- Job: closes one end of an air cylinder, guides its rod, and holds the port and the cushion valve.
- Datum: the barrel's end face, z outwards. Barrel: 32 mm bore, 40 mm outside; the spigot may go in 6 mm, and a 29 x 1.5 mm O-ring seals it there.
- Mounting face at z = 27.5; round pilot, 28 mm across, from there to 42.5.
- Corners on a 33 mm square: M6 tie rods, and nuts 9.8 mm across and 20 mm long, seated at z = 5.5 with 5 kN each.
- On the axis: 12 mm rod, bush 15 x 12 long, rod seal 12 x 19 x 5, floating cushion seal 16 x 22 x 5.2, and a 16 mm sleeve that reaches z = 21.5.
- On one side: G1/8 port with a 15.9 mm bonded seal, and an 8 mm retainer for a needle in a 5.6 mm bore.
- Room: 52 mm square. Air 9 bar, proof 13.5.
- 10,000 a year.

At 10,000 a year a die pays, so the cap is cast in A380, then turned and drilled where parts seat. The block is 46 mm square at the barrel, and 1 degree of draft leaves 45 mm at the mounting face. Pockets between the corner bosses, 22 mm deep and 12 mm on the port's side, keep thick metal out of the casting.

Each nut bears on 39 mm², which gives 128 MPa against a yield of 160.

The nut bores leave 23 mm between them. Port thread and retainer take 17.7 mm, so the port sits 5.5 mm to one side and the needle 6.5 mm to the other. The walls to the nut bores are then 1.1 and 1.0 mm.

A 1.6 mm duct brings cushion air from the spigot's face to the needle, whose 2 mm seat opens into the 18 mm cavity round the sleeve. A thin lip is staked over the retainer.

The part in CadQuery (millimetres):

```python
"""End cap."""

from math import cos, hypot, isclose, radians, sin, sqrt, tan
import cadquery as cq

BORE = 32
EDGE = 0.3
CHAMFER = 0.5
CAP_SQUARE = 46  # at the barrel; the draft leaves 45 at the mounting face
CAP_L = 27.5
CAP_CORNER_R = 3.5
CAP_DRAFT = 1
NOSE_D, NOSE_L = 28, 15  # held to the SC32 pilot for feet and flanges
NOSE_END = CAP_L + NOSE_L
POCKET_INNER_R, POCKET_OUTER, CORNER_BOSS_R = 15, 20.8, 6.3
POCKET_CORNER_R, POCKET_FLOOR_R = 1.6, 0.6
POCKET_DEPTH, PORT_POCKET_DEPTH, PORT_BOSS_D = 22, 12, 14
CORING_R, CORING_W, CORING_DEPTH, CORING_FROM, CORING_SPAN = 18.2, 2.6, 5, 88, 34  # under the barrel's end, beside the port
CORE_DRAFT, CORING_DRAFT = 2.2, 4
SPIGOT_D, SPIGOT_L = BORE - 0.05, 6
STATIC_GLAND = 1.2
STATIC_GROOVE_W = 2
SPIGOT_GROOVE_D, SPIGOT_GROOVE_Z = BORE - 2 * STATIC_GLAND, -4.2
CAVITY_D, CAVITY_MOUTH_D, CAVITY_END = 18, 19, 22
CUSHION_GROOVE_D, CUSHION_GROOVE_Z, CUSHION_GROOVE_W = 22, -4.5, 5.2  # for a 16 x 22 cushion seal
BUSH_D = 15
BUSH_END = 34.5
THROAT_D = 13
ROD_GROOVE_D, ROD_GROOVE_Z, ROD_GROOVE_W = 19, 36, 5
MOUTH_D = 14.5
PORT_X, PORT_Z = -5.5, 13.5  # leaves a wall to the sleeve nut and the cushion valve beside it
PORT_THREAD_D = 9.728
PORT_THREAD_L = 10.8
PORT_DRILL_D, PORT_DRILL_L = 8.8, 12.3
PORT_FACE_D, PORT_FACE_Y = 16.2, 22.3  # clean metal all round in the drafted face
PASSAGE_D, PASSAGE_END_Y = 6, 4
NEEDLE_X, NEEDLE_Z = 6.5, 9
RETAINER_D, RETAINER_L, RETAINER_Y = 8, 5.5, 16.5
RETAINER_RIM_L = 1
RETAINER_MOUTH_Y = 22.5
STAKE_D, STAKE_BORE, STAKE_T = 8.7, 7.1, 0.8  # the punch, and the lip that it folds over the retainer's shoulder
STAKE_Y = RETAINER_Y + RETAINER_L - RETAINER_RIM_L
NEEDLE_BORE_D, NEEDLE_MOUTH_D = 5.6, 6
SEAT_D, SEAT_Y = 2, 10
DUCT_D, DUCT_Y, DUCT_END = 1.6, 11.3, 7.5
DRILL_POINT = tan(radians(20))  # rise of a 140 degree drill's cone for each mm of radius
NEEDLE_FLOOR_Y = SEAT_Y + DRILL_POINT * (NEEDLE_BORE_D - SEAT_D) / 2
BOLT_SQUARE = 33
TIE_HOLE_D = 6.2
NUT_BORE_D, NUT_SEAT_Z = 10, 5.5


def turned(points, plane="XZ", origin=(0, 0, 0)):
    """Solid turned from a half section through (radius, height) points about the plane's y axis."""
    return cq.Workplane(plane, origin=origin).polyline(points).close().revolve(360, (0, 0, 0), (0, 1, 0))


def band(bore, d, z, width):
    """Half section of a plain ring or a groove that starts at z."""
    return [(bore / 2, z), (d / 2, z), (d / 2, z + width), (bore / 2, z + width)]


def circles(body, d, z):
    return body.edges("%CIRCLE").filter(
        lambda edge: isclose(edge.radius(), d / 2, abs_tol=1e-4) and isclose(edge.Center().z, z, abs_tol=1e-4))


def lean(length, degrees):
    return length * tan(radians(degrees))


def cap_coring():
    """The curved hollow that thins the casting between the barrel's seat and the port."""
    def at(r, degrees):
        return r * cos(radians(degrees)), r * sin(radians(degrees))

    inner, outer = CORING_R - CORING_W / 2, CORING_R + CORING_W / 2
    end = CORING_FROM + CORING_SPAN
    return (
        cq.Workplane("XY")
        .moveTo(*at(outer, CORING_FROM))
        .threePointArc(at(outer, CORING_FROM + CORING_SPAN / 2), at(outer, end))
        .tangentArcPoint(at(inner, end), relative=False)
        .tangentArcPoint(at(inner, CORING_FROM), relative=False)
        .tangentArcPoint(at(outer, CORING_FROM), relative=False)
        .close()
        .extrude(CORING_DEPTH, taper=CORING_DRAFT)
        .faces(">Z").edges().fillet(CHAMFER)
    )


def cap_pocket(depth):
    """A cored pocket on the port's side, between two corner bosses and the wall round the bore."""
    boss = BOLT_SQUARE / 2
    side = boss - CORNER_BOSS_R
    # Centre of the corner round that touches both the inner wall and the boss
    inner_r, boss_r = POCKET_INNER_R + POCKET_CORNER_R, CORNER_BOSS_R + POCKET_CORNER_R
    span = hypot(boss, boss)
    along = (inner_r**2 - boss_r**2 + span**2) / (2 * span)
    across = sqrt(inner_r**2 - along**2)
    x, y = (along - across) / sqrt(2), (along + across) / sqrt(2)
    # Where that round meets them
    ix, iy = x * POCKET_INNER_R / inner_r, y * POCKET_INNER_R / inner_r
    bx, by = boss + (x - boss) * CORNER_BOSS_R / boss_r, boss + (y - boss) * CORNER_BOSS_R / boss_r
    return (
        cq.Workplane("XY", origin=(0, 0, CAP_L))
        .moveTo(side - POCKET_CORNER_R, POCKET_OUTER)
        .lineTo(POCKET_CORNER_R - side, POCKET_OUTER)
        .tangentArcPoint((-side, POCKET_OUTER - POCKET_CORNER_R), relative=False)
        .lineTo(-side, boss)
        .tangentArcPoint((-bx, by), relative=False)
        .tangentArcPoint((-ix, iy), relative=False)
        .tangentArcPoint((ix, iy), relative=False)
        .tangentArcPoint((bx, by), relative=False)
        .tangentArcPoint((side, boss), relative=False)
        .lineTo(side, POCKET_OUTER - POCKET_CORNER_R)
        .tangentArcPoint((side - POCKET_CORNER_R, POCKET_OUTER), relative=False)
        .close()
        .extrude(-depth, taper=CORE_DRAFT)
        .faces("<Z").edges().fillet(POCKET_FLOOR_R)
    )


def cap_block():
    """The cap's drafted square block with its cored pockets and port boss."""
    outline = cq.Sketch().rect(CAP_SQUARE, CAP_SQUARE).vertices().fillet(CAP_CORNER_R)
    block = cq.Workplane("XY").placeSketch(outline).extrude(CAP_L, taper=CAP_DRAFT)
    for side in range(4):
        pocket = cap_pocket(POCKET_DEPTH if side else PORT_POCKET_DEPTH)
        block = block.cut(pocket.rotate((0, 0, 0), (0, 0, 1), 90 * side))
    boss = (
        cq.Workplane("XZ", origin=(PORT_X, SEAT_Y, PORT_Z))
        .circle(PORT_BOSS_D / 2)
        .extrude(SEAT_Y - POCKET_OUTER)
    )
    return block.union(boss).cut(cap_coring())


staked = True

# Nose, and the spigot with its O-ring groove
nose = cq.Workplane("XY", origin=(0, 0, CAP_L)).circle(NOSE_D / 2).extrude(NOSE_L).faces(">Z").edges().chamfer(CHAMFER)
spigot = cq.Workplane("XY").circle(SPIGOT_D / 2).extrude(-SPIGOT_L).faces("<Z").edges().chamfer(CHAMFER)
cap = cap_block().union(nose).union(spigot)
cap = cap.cut(turned(band(SPIGOT_GROOVE_D, BORE, SPIGOT_GROOVE_Z, STATIC_GROOVE_W)))

# Cushion cavity, bush seat, throat and mouth, then the grooves of the two seals
cap = cap.cut(turned([
    (0, -SPIGOT_L), (CAVITY_MOUTH_D / 2 + CHAMFER, -SPIGOT_L), (CAVITY_MOUTH_D / 2, CHAMFER - SPIGOT_L),
    (CAVITY_MOUTH_D / 2, CUSHION_GROOVE_Z), (CAVITY_D / 2, CUSHION_GROOVE_Z), (CAVITY_D / 2, CAVITY_END),
    (BUSH_D / 2 + CHAMFER, CAVITY_END), (BUSH_D / 2, CAVITY_END + CHAMFER), (BUSH_D / 2, BUSH_END),
    (THROAT_D / 2, BUSH_END), (THROAT_D / 2, ROD_GROOVE_Z), (MOUTH_D / 2, ROD_GROOVE_Z),
    (MOUTH_D / 2, NOSE_END - EDGE), (MOUTH_D / 2 + EDGE, NOSE_END), (0, NOSE_END)]))
cap = cap.cut(turned(band(0, CUSHION_GROOVE_D, CUSHION_GROOVE_Z, CUSHION_GROOVE_W)))
cap = cap.cut(turned(band(0, ROD_GROOVE_D, ROD_GROOVE_Z, ROD_GROOVE_W)))

# Corner holes for tie rods and sleeve nuts
cap = (
    cap.copyWorkplane(cq.Workplane("XY", origin=(0, 0, CAP_L)))
    .rarray(BOLT_SQUARE, BOLT_SQUARE, 2, 2)
    .cboreHole(TIE_HOLE_D, NUT_BORE_D, CAP_L - NUT_SEAT_Z, CAP_L)
)
cap = circles(cap, NUT_BORE_D, CAP_L).add(circles(cap, TIE_HOLE_D, 0)).chamfer(EDGE)

# Port and its passage into the cavity
port, floor = (PORT_X, 0, PORT_Z), PORT_FACE_Y - PORT_DRILL_L
cap = cap.cut(turned([
    (0, PASSAGE_END_Y), (PASSAGE_D / 2, PASSAGE_END_Y), (PASSAGE_D / 2, floor - DRILL_POINT * (PORT_DRILL_D - PASSAGE_D) / 2),
    (PORT_DRILL_D / 2, floor), (PORT_DRILL_D / 2, PORT_FACE_Y - PORT_THREAD_L), (PORT_THREAD_D / 2, PORT_FACE_Y - PORT_THREAD_L),
    (PORT_THREAD_D / 2, PORT_FACE_Y), (PORT_FACE_D / 2, PORT_FACE_Y), (PORT_FACE_D / 2, CAP_SQUARE), (0, CAP_SQUARE)],
    "XY", port))

# Needle seat, needle bore and retainer seat, and the duct from the chamber
valve = (NEEDLE_X, 0, NEEDLE_Z)
cap = cap.cut(turned([
    (0, PASSAGE_END_Y), (SEAT_D / 2, PASSAGE_END_Y), (SEAT_D / 2, SEAT_Y),
    (NEEDLE_BORE_D / 2, NEEDLE_FLOOR_Y), (NEEDLE_BORE_D / 2, RETAINER_Y - lean((NEEDLE_MOUTH_D - NEEDLE_BORE_D) / 2, 60)),
    (NEEDLE_MOUTH_D / 2, RETAINER_Y), (RETAINER_D / 2, RETAINER_Y), (RETAINER_D / 2, RETAINER_MOUTH_Y),
    (RETAINER_D / 2 + CHAMFER, RETAINER_MOUTH_Y + CHAMFER), (0, RETAINER_MOUTH_Y + CHAMFER)],
    "XY", valve))
duct = cq.Workplane("XY", origin=(NEEDLE_X, DUCT_Y, -SPIGOT_L)).circle(DUCT_D / 2).extrude(SPIGOT_L + DUCT_END)
cap = cap.cut(duct)
if staked:
    cap = cap.cut(turned(band(0, STAKE_D, STAKE_Y + STAKE_T, RETAINER_L), "XY", valve))
    cap = cap.union(turned(band(STAKE_BORE, STAKE_D, STAKE_Y, STAKE_T), "XY", valve))

result = cap
```
